Five pivots of a robot's linkage each run on two taper roller bearings, 25 × 47 × 15 mm, set back to back on a pin 25 mm thick, and this ring keeps their inner rings apart; with five in a robot, 1,500 are needed a year. The outer rings are parted by a sleeve 6 mm long with a 40.4 mm bore, and both inner rings are as wide as their bearing, so their faces also stand 6 mm apart, give or take the bearings' tolerances. A nut clamps the inner rings and this ring solid, against up to 1.5 kN of thrust from the rollers, and the space is filled with grease.

This ring's length sets the play of the joint, so it has to be stiff, square and exact. It is turned from C45 to 7 mm, and its ends are ground down to suit the measured bearings, to 6 mm nominal length. The bearings' tolerances mostly widen the space between the inner rings, by some tenths of a millimetre, so a ring turned to 6 mm would be too short.

The bore is 25.1 mm and slides over the pin without locating on it; the clamped faces do the work. At 30 mm outside, the ring has a section of π/4 × (30² - 25.1²) = 212 mm². The thrust tries to part the inner rings, so the nut must clamp with more than 1.5 kN; even 10 kN puts only 47 MPa on the ring. A gap of 5.2 mm remains to the sleeve all round, so grease can pass between the bearings.

The edges are broken by 0.4 mm after grinding, so that no burr lifts a face.

CAD program (build123d, mm):

```python
"""Small cone spacer."""

from dataclasses import dataclass
from functools import cache
from math import acos, cos, radians, sin, tan
from build123d import *

def oblong(x0, x1, y0, y1, radius=0):
    return [(x0, y0, radius), (x1, y0, radius), (x1, y1, radius), (x0, y1, radius)]


LEAD = 0.8


@dataclass(frozen=True)
class Bearing:
    name: str
    bore: float
    outer: float
    width: float
    cone: float
    cup: float
    race: float
    angle: float
    rollers: int
    grams: tuple
    abutment: float = 0  # the bore that the cage needs in what bears on the cup's thin face


@dataclass(frozen=True)
class Pivot:
    """A pair of taper roller bearings with their seal and cap. In a fork, shims set their preload. Back to back on a pin, a sleeve parts the cups,
    a spacer that is ground to suit parts the cones, and a nut on a tab washer clamps the cones and the spacer solid."""
    size: str
    bearing: Bearing
    seal: tuple
    cap: float
    cap_thick: float
    circle: float
    screw: int
    spigot: float
    cord: float
    shim: float
    sleeve: float = 0
    spacer: float = 0
    nut: tuple = ()
    tab_washer: tuple = ()
    screws: int = 6
    screw_length: int = 12

    @property
    def nose(self):
        return self.spigot - self.shim

    @property
    def cups_end(self):
        return self.spigot + 2 * self.bearing.cup + self.sleeve

    @property
    def shoulder(self):
        return self.cups_end - self.bearing.cup + self.bearing.width

    @property
    def nut_seat(self):
        return self.spigot + self.bearing.cup - self.bearing.width

    @property
    def between_cones(self):
        return self.sleeve + 2 * (self.bearing.width - self.bearing.cone)

    @property
    def groove(self):
        return self.bearing.outer - self.cord - 1

    @property
    def groove_depth(self):
        return GROOVE_LAND + (self.cord + 1) / 2

    @property
    def fork_shoulder(self):
        return self.spigot + self.bearing.width

    def seal_floor(self, cone):
        """The shoulder that the seal stops on, behind a cone that ends at that depth."""
        return cone + 0.25 + self.seal[2]


SMALL = Pivot("Small", Bearing("32005", 25, 47, 15, 15, 11.5, 18.7, 16, 19, (36, 74), 44.2), (30, 42, 5), 76, 8, 62, 5, 12, 1.5, 0, 6, 30, (38, 7, 5), (42, 32, 10.5))
GROOVE_LAND = 1.2


def rounded(points, plane=Plane.XY):
    """A face through corners (x, y) or (x, y, radius)."""
    corners = [(Vector(p[0], p[1]), p[2] if len(p) > 2 else 0) for p in points]
    bends = []
    for k, (here, radius) in enumerate(corners):
        back, ahead = (corners[k - 1][0] - here).normalized(), (corners[(k + 1) % len(corners)][0] - here).normalized()
        half = acos(max(-1, min(1, back.dot(ahead)))) / 2
        middle = here + (back + ahead).normalized() * (radius / sin(half) - radius) if radius else None
        bends.append((here + back * (radius / tan(half)), middle, here + ahead * (radius / tan(half))))
    edges = []
    for (start, middle, end), following in zip(bends, bends[1:] + bends[:1]):
        edges += [Edge.make_three_point_arc(start, middle, end)] if middle is not None else []
        edges.append(Edge.make_line(end, following[0]))
    face = Face(Wire(edges))
    return plane.from_local_coords(face if face.normal_at().Z > 0 else -face)


def turned(profile, at=Plane.XY):
    """A half section (radius, height) turned about Z."""
    with BuildPart() as part:
        revolve(rounded(profile, Plane.XZ), Axis.Z)
    return part.part.moved(at.location)


def ring(bore, outer, low, high, at=Plane.XY):
    return turned(oblong(bore / 2, outer / 2, low, high), at)


def stepped(steps, lead=LEAD):
    """The outside of a shaft from (diameter, from, to), rising along Z, with a chamfer on each outer corner."""
    points = []
    for k, (d, low, high) in enumerate(steps):
        below, above = (steps[k - 1][0] if k else 0), (steps[k + 1][0] if k + 1 < len(steps) else 0)
        first, last = (max(0, min(lead, (d - other) / 2 - 0.2)) for other in (below, above))
        points += [(d / 2 - first, low), (d / 2, low + first)] if first else [(d / 2, low)]
        points += [(d / 2, high - last), (d / 2 - last, high)] if last else [(d / 2, high)]
    return points


def bored(steps, lead=LEAD):
    """The inside from (diameter, from, to), rising along Z, with a lead-in at each end."""
    points = [(d / 2, z) for d, low, high in steps for z in (low, high)]
    (r0, z0), (r1, z1) = points[0], points[-1]
    return ([(r0 + lead, z0), (r0, z0 + lead)] if r0 else [points[0]]) + points[1:-1] + ([(r1, z1 - lead), (r1 + lead, z1)] if r1 else [points[-1]])


@dataclass(frozen=True)
class Turned:
    """A lathe piece: its outside and inside, both rising along Z, grooves (root diameter, from, to) in its outside, what is drilled in it, and where its end is threaded."""
    outside: list
    inside: list = None
    grooves: tuple = ()
    features: tuple = ()
    thread: tuple = ()

    def solid(self):
        inside = self.inside or [(0, self.outside[0][1]), (0, self.outside[-1][1])]
        with BuildPart() as part:
            add(turned(self.outside + inside[::-1]))
            for root, low, high in self.grooves:
                add(ring(root, 2 * max(r for r, _ in self.outside) + 2, low, high), mode=Mode.SUBTRACT)
            machine(self.features)
        return part.part


def machine(features):
    for feature in features:
        feature.cut()


def cone_spacer(pivot, stock=0):
    ends = (-stock, pivot.between_cones + stock)
    return Turned(stepped([(pivot.spacer, *ends)], 0.4), bored([(pivot.bearing.bore + 0.1, *ends)], 0.4))


@cache
def make_small_cone_spacer():
    return cone_spacer(SMALL).solid()


ROLLER_TAPER = 2


@cache
def cone(bearing):
    """The inner ring with its rollers and cage."""
    apex, lean = -bearing.race / tan(radians(bearing.angle)), bearing.angle - ROLLER_TAPER
    low, high = bearing.width - 0.87 * bearing.cone, bearing.width - 0.19 * bearing.cone
    middle, long = ((low + high) / 2 - apex) / cos(radians(lean)), 0.66 * bearing.cone
    ends = [(s * tan(radians(ROLLER_TAPER)), s) for s in (middle - long / 2, middle + long / 2)]
    race = lambda z, angle=lean - ROLLER_TAPER: (z - apex) * tan(radians(angle)) + 0.1
    rib, front = 0.5 * ends[1][0], bearing.width - bearing.cone
    with BuildPart() as inner:
        add(turned([(bearing.bore / 2, front), (race(low) + rib / 3, front), (race(low) + rib / 3, low), (race(low), low), (race(high), high), (race(high) + rib, high), (race(high) + rib, bearing.width), (bearing.bore / 2, bearing.width, 0.6)]))
        with Locations(*[Rot(0, 0, 360 * k / bearing.rollers) * Pos(0, 0, apex) * Rot(0, lean, 0) for k in range(bearing.rollers)]):
            add(turned([(0, ends[0][1]), *ends, (0, ends[1][1])]))
        add(turned([(race(z, lean + a), z) for z, a in ((low - 0.6, 0.3), (low - 0.6, 0.7), (high + 0.6, 0.7), (high + 0.6, 0.3))]))
    return inner.part


result = make_small_cone_spacer()
```
